- Carries two wheels of a toy steam locomotive and holds them at a set angle to each other.
- Datum: the middle of its length.
- Runs in two bushes, 5 mm bore, which lie 10 to 13.7 mm from the middle on each side.
- Wheel backs stand 14 mm from the middle. Each hub has a 3.5 mm square hole and is 5 mm thick up to the floor of a pocket, where an M3 nut 2.4 mm high clamps it. Nothing may stand out of the wheel's face, 22 mm from the middle.
- The right wheel's crank is 150° from the left one's.
- Worst load: 8 N on a crankpin, 30.5 mm from the middle, at 9.5 mm radius.
- Water, oil and steam drip on it.
- Two per engine, 600 a year.

Wheels that only gripped a round axle could slip and lose the crank angle, so each end has a 3.46 mm square. The right one is turned 150° from the left. The squares begin 14 mm from the middle, and their shoulders set the wheels' spacing.

Each square is 4 mm long in a 5 mm hub, so the nut clamps the wheel before it reaches the square. The M3 thread beyond is 3.7 mm long and ends 0.3 mm inside the wheel's face.

The journal is 4.96 mm, a 0.04 mm running fit. At the shoulder, 8 N × 16.5 mm = 132 N mm bends the square. Its section modulus is 6.9 mm³, which gives 19 MPa, or 27 across its corners.

Stainless 303 doesn't rust in the drip and machines well. The bar is sawn, turned down to 3 mm over the last 3.7 mm of each end, threaded, squared on the mill and ground centreless.

The part in CadQuery (millimetres):

```python
"""Axle. The squares key the wheels and set the angle between the cranks."""

import cadquery as cq

LEFT, RIGHT = SIDES = (-1, 1)  # the right side mirrors the left
PITCH = {2: 0.4, 2.5: 0.45, 3: 0.5, 5: 0.5, 6: 0.75}
SCREW = 3
RUN = 0.04
EDGE = 0.3
WHEEL_BACK = 14
WHEEL_W = 8
CRANK = {LEFT: 67, RIGHT: 217}  # 150 degrees apart, so the cylinders push in turn and the rods share no dead centre
AXLE_D = 5
SQUARE = 3.5
SQUARE_L = 4


def root(thread):
    return thread - 1.4 * PITCH[thread]


def stud(thread, length):
    """A chamfered threaded end below z = 0."""
    return (
        cq.Workplane("XY")
        .circle(thread / 2)
        .extrude(-length)
        .faces("<Z")
        .edges()
        .chamfer((thread - root(thread)) / 2)
    )


result = cq.Workplane("XY").circle((AXLE_D - RUN) / 2).extrude(WHEEL_BACK, both=True)

for s in SIDES:
    square = (
        cq.Workplane("XY", origin=(0, 0, -s * WHEEL_BACK))
        .rect(SQUARE - RUN, SQUARE - RUN)
        .extrude(-s * SQUARE_L)
        .rotate((0, 0, 0), (0, 0, 1), CRANK[s] - CRANK[LEFT])
    )
    result = result.union(square)

end = stud(SCREW, WHEEL_W - SQUARE_L - EDGE).translate((0, 0, -WHEEL_BACK - SQUARE_L))
result = result.union(end).union(end.mirror("XY"))
```
